A water-cooled glass laser tube, 50 mm in diameter and about 1.5 kg when full, lies level in two cradles; 600 cradles are needed a year. Taking the tube's axis as datum, each cradle is the lower half of a clamp round a rubber strip, 12 mm wide and 2.5 mm thick. The upper half ends 0.5 mm above the axis, and its M4 screws come down 34 mm to each side, reaching 10 mm below the axis. A steel bracket stands flat against one side of the cradle, with upright slots for M4 screws 20 mm to each side and 39 mm below the axis, and a steel floor lies 58 mm below the axis. One end of the tube is at 16 kV, and the glass must not be pinched.

High voltage and glass both speak for plastic. Acetal insulates, is stiff enough to hold a thread, and can be laser cut from 12 mm sheet, the width of the rubber strip.

- **Bore:** 54 mm leaves 2 mm round the tube, so the 2.5 mm strip is squeezed by 0.5 mm. That grips the glass softly.
- **Top face:** it stops 0.5 mm below the axis. With the upper half it leaves a 1 mm gap, so the screws load the rubber and do not merely close plastic on plastic. Nothing else stops them, so they are tightened evenly, and only until 1 mm is left: with the gap closed, the strip would be squeezed by 1 mm above and below the tube, and the glass pinched.
- **Width:** 80 mm puts 4 mm of acetal outside the clamp screws' holes and 5 mm between them and the bore. The holes are tapped M4 and 14 mm deep.
- **Foot:** it reaches 48 mm below the axis, 10 mm clear of the floor, so the cradle can move in the bracket's slots when the beam is aligned. Two M4 threads run through it there.

The part in build123d (millimetres):

```python
"""Tube saddle, drawn lying flat: the tube's axis is z, and y points up in the machine."""

from build123d import *

SADDLE_W = 80
SADDLE_T = 12
SADDLE_DROP = 48
SADDLE_BORE = 54
SADDLE_SCREWS = 68
FRONT = (0, -1, 0)
DOWN = (0, 0, -1)
UP = (0, 0, 1)
ON = (Align.CENTER, Align.CENTER, Align.MIN)


def at(point, z=UP, x=None):
    return Location(Plane(origin=point, x_dir=x, z_dir=z))


def row(count, pitch, about=0):
    return [about + (k - (count - 1) / 2) * pitch for k in range(count)]


def drill(points, d, way=DOWN, depth=5):
    """Holes that start at the points and run that way."""
    with Locations(*[at(point, way) for point in points]):
        Cylinder(d / 2, depth, align=ON, mode=Mode.SUBTRACT)


def block(low, high, mode=Mode.ADD):
    with Locations((Vector(low) + Vector(high)) / 2):
        Box(*(abs(b - a) for a, b in zip(low, high)), mode=mode)


SADDLE_BOLTS = [(y, 9 - SADDLE_DROP) for y in (-20, 20)]

with BuildPart() as saddle:
    block((-SADDLE_W / 2, -SADDLE_DROP, 0), (SADDLE_W / 2, -0.5, SADDLE_T))
    drill([(0, 0, 0)], SADDLE_BORE, UP, SADDLE_T)
    drill([(*hole, 0) for hole in SADDLE_BOLTS], 4, UP, SADDLE_T)
    drill([(x, -0.5, SADDLE_T / 2) for x in row(2, SADDLE_SCREWS)], 4, FRONT, 14)

result = saddle.part
```
